- Middle body of a small servo motor. It holds the stator and carries its heat to the front plate.
- Datum: front end face, on the axis. The rear plate seats at 45.5 mm.
- Stator: steel ring, 38 mm across, from 9.5 to 34 mm. It reacts 0.65 N m and runs up to 70 K warm.
- End plates: spigots 2 mm long, 37.91 mm across in front and 37.37 behind. Each plate has four M2.5 screws, at (-11, 18.6) and every quarter turn, reaching up to 6 mm in.
- Outside: 42 mm square. M3 screw heads, 5.5 mm across, pass along the corners on a 48 mm circle.
- Side -x: cable outlet on M2 screws at 22.7 and 42.9 mm, 7.9 either side of the middle; M2.5 earth screw at 35.6, 5.8 off the middle towards +y; lead sleeve 7.4 x 3.4 mm at 39.1.
- Side +y: nameplate 30.6 x 20.4 mm, 0.2 mm thick, not proud.
- 20,000 a year.

The outline is the same from end to end, so I extrude it in 6063-T6, saw it a little long and machine the end faces, bore, holes, lead slot and label field. The end faces are cut to 45.5 mm and square to the bore, since they align the end plates and their bearings. The corners are hollowed to a 3 mm radius, which clears the M3 heads by about 0.2 mm and leaves about 2 mm of wall round the stator.

The bore is 37.94 mm, so the frame shrinks on the stator with 0.06 mm. Aluminium outgrows steel by 11e-6 x 38 x 70 = 0.03 mm when warm, and half the grip remains. Behind 34 mm the bore steps down to 37.4 mm, which stops the stator and leaves more wall for the earth thread.

The end screws get 7.5 mm of thread in holes drilled 9 mm deep. The lead slot runs across the side, with its long way square to the axis. A field 0.2 mm deep, 42 x 21.5 mm, sinks the nameplate. The outside is painted black.

CAD program (build123d, mm):

```python
"""Frame. z = 0 is its front end face, and z runs to the rear.
Names that end in _AT, and STACK_END, count from the motor's mounting face, which lies FLANGE_T in front of that."""

import math
from build123d import *

SIDE = 42
HOLLOW, HOLLOW_R = 14, 3  # the corners are hollowed from here out, for the heads of the M3 mounting screws
LOBE_CHAMFER, LOBE_R = 1.5, 0.8
TIE = (11, 18.6)  # the body screws stand like a pinwheel, four from each end
TIE_D = 2.5
TIE_THREAD, TIE_DRILL = 7.5, 9
TAP_DRILL = {1.6: 1.25, 2: 1.6, 2.5: 2.05}
FLANGE_T = 5
BRACKET_AT = 50.5
FRAME_L = BRACKET_AT - FLANGE_T
STATOR_D, SHRINK_FIT = 38, 0.06  # still tight when the frame has grown by 0.03 with the heat
STATOR_SEAT_D, REAR_BORE_D = STATOR_D - SHRINK_FIT, 37.4  # the step between them stops the stator
FIELD_AT, FIELD_L, FIELD_W, FIELD_DEPTH = 28.5, 42, 21.5, 0.2  # the nameplate's field
FIELD_R = 1.1  # the cutter rounds the field's corners
LEAD_SLOT_AT = 44.1
LEAD_SLOT = (7.4, 3.4)
EARTH_AT = 40.6
EARTH_Y = 5.8
EARTH_D = 2.5
POWER_SCREWS_AT = (27.7, 47.9)
POWER_SCREW_Y = 7.9
POWER_SCREW_D = 2
LAMINATIONS = 70
LAMINATION_T = 0.35
STACK_AT, STACK_L = 14.5, LAMINATIONS * LAMINATION_T
STACK_END = STACK_AT + STACK_L


def polar(radius, angle):
    return radius * math.cos(math.radians(angle)), radius * math.sin(math.radians(angle))


def turned(point, angle):
    c, s = polar(1, angle)
    return point[0] * c - point[1] * s, point[0] * s + point[1] * c


def around(point, count):
    """A point and its copies, evenly spaced about the axis."""
    return [turned(point, 360 * k / count) for k in range(count)]


def outline(corners, plane=Plane.XY):
    """A face from corners (x, y) or (x, y, radius)."""
    with BuildSketch(plane) as face:
        Polygon(*[corner[:2] for corner in corners], align=None)
        for x, y, radius in [corner for corner in corners if len(corner) > 2]:
            fillet(face.vertices().sort_by_distance((x, y, 0))[0], radius)
    return face.sketch


def profile(corners):
    """Half a section (r, z), to be revolved about the axis."""
    return outline(corners, Plane.XZ)


def section_corners():
    """The corners of the frame's outline, each with its radius."""
    half, lobe = SIDE / 2, HOLLOW - LOBE_CHAMFER
    quarter = [(half, lobe, LOBE_R), (half - LOBE_CHAMFER, HOLLOW, LOBE_R), (HOLLOW, HOLLOW, HOLLOW_R),
               (HOLLOW, half - LOBE_CHAMFER, LOBE_R), (lobe, half, LOBE_R)]
    return [(*turned(corner, 90 * k), corner[2]) for k in range(4) for corner in quarter]


TIES = around((-TIE[0], TIE[1]), 4)
POWER_SCREWS = [(at, side * POWER_SCREW_Y) for at in POWER_SCREWS_AT for side in (1, -1)]


def outlet_side(z0):
    """The side that carries the outlets, for a piece that begins at z0: x along the axis, z outward."""
    return Plane((-SIDE / 2, 0, -z0), x_dir=(0, 0, 1), z_dir=(-1, 0, 0))


def frame_bore():
    """The frame's bore, from the front."""
    seat, rear, step, chamfer_ = STATOR_SEAT_D / 2, REAR_BORE_D / 2, STACK_END - FLANGE_T, 0.4
    return [(seat + chamfer_, 0), (seat, chamfer_), (seat, step), (rear, step), (rear, FRAME_L - chamfer_), (rear + chamfer_, FRAME_L)]


side = outlet_side(FLANGE_T)
with BuildPart() as frame:
    extrude(outline(section_corners()), amount=FRAME_L)
    revolve(profile([(0, 0), *frame_bore(), (0, FRAME_L)]), Axis.Z, mode=Mode.SUBTRACT)
    for end in (Location((0, 0, FRAME_L)), Location((0, 0, 0), (180, 0, 0))):
        with Locations(*[Pos(*place) * end for place in TIES]):
            Hole(TIE_D / 2, TIE_THREAD)
            Hole(TAP_DRILL[TIE_D] / 2, TIE_DRILL)
    with BuildSketch(Plane((0, SIDE / 2, FIELD_AT - FLANGE_T), x_dir=(0, 0, 1), z_dir=(0, 1, 0))):
        RectangleRounded(FIELD_L, FIELD_W, FIELD_R)
    extrude(amount=-FIELD_DEPTH, mode=Mode.SUBTRACT)
    # under the power outlet: its screws, the earth screw and the way for the leads
    with BuildSketch(side):
        with Locations(*POWER_SCREWS):
            Circle(POWER_SCREW_D / 2)
        with Locations((EARTH_AT, EARTH_Y)):
            Circle(EARTH_D / 2)
        with Locations((LEAD_SLOT_AT, 0)):
            SlotOverall(*LEAD_SLOT, rotation=90)
    extrude(amount=-SIDE / 4, mode=Mode.SUBTRACT)

result = frame.part
```
